Between the upper and lower openings of a tall cabinet door sits a broad middle rail, itself pierced by an ornamental opening. Measure up and down from the rail's mid-height (mm).

1. The stiles' shoulders are 202 apart; each stile is 36 wide and 22 thick.
2. The stiles' inner mouldings, a 10 bead with a 4 quirk, end 102 above and 103.2 below. The rail's edges must mitre with them.
3. The piercing should be as wide as the 174 openings above and below, or nearly.
4. Netting covers the back, so the opening needs no filling.
5. Humidity runs from 35 to 75%. The rail may not split, nor push the stiles' mouldings apart.
6. A push of 60 N across the door, 138 from the hinge-side shoulder, may fall on this rail alone.
7. 60 a year.

A rail this tall is mostly a problem of movement. I use quartersawn cherry, glue it only at the upper tenons, and let it slide at the lower ones, where the peg hole is a slot 8.4 long. The lower mitre is 198 mm from the fixed peg. Between 35 and 75% humidity the wood's moisture changes by about 7.5%, and the mitre moves 198 × 7.5 × 0.00126 = 1.9 mm; the slot allows 1.2 each way. That is enough only if the rail is glued up midway, at 10 to 11% moisture, so that it moves about 0.9 each way; fitted much drier, it would push the mouldings apart in a damp season.

The oval is 172 × 114, drawn with four arcs so that the bead cutter runs round it smoothly. It leaves only 15 mm of short-grained wood at each end. A tenon there would have nothing behind it, so each end has two, 30 high and 20 long, centred 82 above and below the middle, where the grain runs right across. A 5 mm tongue between them keeps the thin neck in line with the stile.

With the whole push on this rail, the two tenons see 60 × 138 / 543 = 15 MPa.

The part in CadQuery (millimetres):

```python
"""Oval rail."""

import math
import cadquery as cq

WIDTH = 340
POST_W = 38
FRAME_T = 22  # rails and door
OPENING = WIDTH - 2 * POST_W
QUIRK = 4
DOOR_BEAD = 10
TENON_T = 8
TENON_L = 20
FIT = 0.1
TWIN_W, HAUNCH_L = 30, 5  # the oval rail's two tenons, and the tongue between them
SWELL = 1.2  # the rail is quartersawn, and slides so far each way at its lower peg and mitres
PEG_D = 6
PEG_IN = 11
GAP = 2.5
LIP = 7.5
DOOR_W = OPENING - 2 * GAP + 2 * LIP
STILE_W = 36
DOOR_SPAN = DOOR_W - 2 * STILE_W
OVAL_A, OVAL_B, OVAL_R = 86, 57, 45
half = 102
LOW_PEG, HIGH_PEG = half - 82, half + 82


def tenons(span, height, width, length):
    """A round-edged tenon at each end of a rail."""
    return (
        cq.Workplane("YZ", origin=(0, height, -FRAME_T / 2))
        .slot2D(width, TENON_T - 2 * FIT)
        .extrude(span / 2 + length, both=True)
    )


def bead(across, radius):
    """The profile that the quirk and bead cutters take from the edge of an opening; the wood lies along the plane's x."""
    bulge = radius * (1 - math.sqrt(0.5))
    return (
        cq.Workplane(across)
        .moveTo(radius, 0)
        .lineTo(radius + QUIRK / 2, -QUIRK / 2)
        .lineTo(radius + QUIRK + 0.5, 0.5)
        .lineTo(-1, 0.5)
        .lineTo(-1, -radius)
        .lineTo(0, -radius)
        .threePointArc((bulge, -bulge), (radius, 0))
        .close()
    )


def moulding(length, radius):
    """A beaded edge with mitred ends, standing on y = 0."""
    width = QUIRK + radius
    edge = cq.Plane(origin=(length, width, 0), xDir=(0, -1, 0), normal=(-1, 0, 0))
    return (
        cq.Workplane("XY")
        .polyline([(-length / 2, 0), (length / 2, 0), (length / 2 - width, width), (width - length / 2, width)])
        .close()
        .extrude(-FRAME_T)
        .cut(bead(edge, radius).extrude(2 * length))
    )


def pegged():
    """A plain rail with its tenons, from y = 0 at the foot of its shoulders."""
    x = DOOR_SPAN / 2 + PEG_IN
    slots = (
        cq.Workplane("XY")
        .pushPoints([(-x, LOW_PEG), (x, LOW_PEG)])
        .slot2D(2 * SWELL + PEG_D, PEG_D, 90)
        .extrude(-FRAME_T)
    )
    holes = (
        cq.Workplane("XY")
        .pushPoints([(-x, HIGH_PEG), (x, HIGH_PEG)])
        .circle(PEG_D / 2)
        .extrude(-FRAME_T)
    )
    return (
        cq.Workplane("XY")
        .box(DOOR_SPAN, 2 * half, FRAME_T, centered=(True, False, False))
        .translate((0, 0, -FRAME_T))
        .union(tenons(DOOR_SPAN, half, HIGH_PEG - LOW_PEG, HAUNCH_L))
        .union(tenons(DOOR_SPAN, LOW_PEG, TWIN_W, TENON_L))
        .union(tenons(DOOR_SPAN, HIGH_PEG, TWIN_W, TENON_L))
        .cut(slots)
        .cut(holes)
    )


def oval():
    """A four-centred oval, clockwise."""
    ends = OVAL_A - OVAL_R
    crown = (ends**2 + OVAL_B**2 - OVAL_R**2) / (2 * (OVAL_B - OVAL_R))
    angle = math.atan2(crown - OVAL_B, ends)
    x, y = ends + OVAL_R * math.cos(angle), OVAL_R * math.sin(angle)
    mid_x, mid_y = ends + OVAL_R * math.cos(angle / 2), OVAL_R * math.sin(angle / 2)
    return (
        cq.Workplane("XY", origin=(0, half, 0))
        .moveTo(-OVAL_A, 0)
        .threePointArc((-mid_x, mid_y), (-x, y))
        .threePointArc((0, OVAL_B), (x, y))
        .threePointArc((OVAL_A, 0), (x, -y))
        .threePointArc((0, -OVAL_B), (-x, -y))
        .threePointArc((-mid_x, -mid_y), (-OVAL_A, 0))
        .close()
    )


edge = moulding(DOOR_SPAN, DOOR_BEAD)
oval_start = cq.Plane(origin=(-OVAL_A, half, 0), xDir=(-1, 0, 0), normal=(0, 1, 0))

result = (
    pegged()
    .union(edge.rotate((0, 0, 0), (0, 0, 1), 180))
    .union(edge.translate((0, 2 * half, 0)))
    .cut(oval().extrude(FRAME_T, both=True))
    .cut(bead(oval_start, DOOR_BEAD).sweep(oval()))
)
```
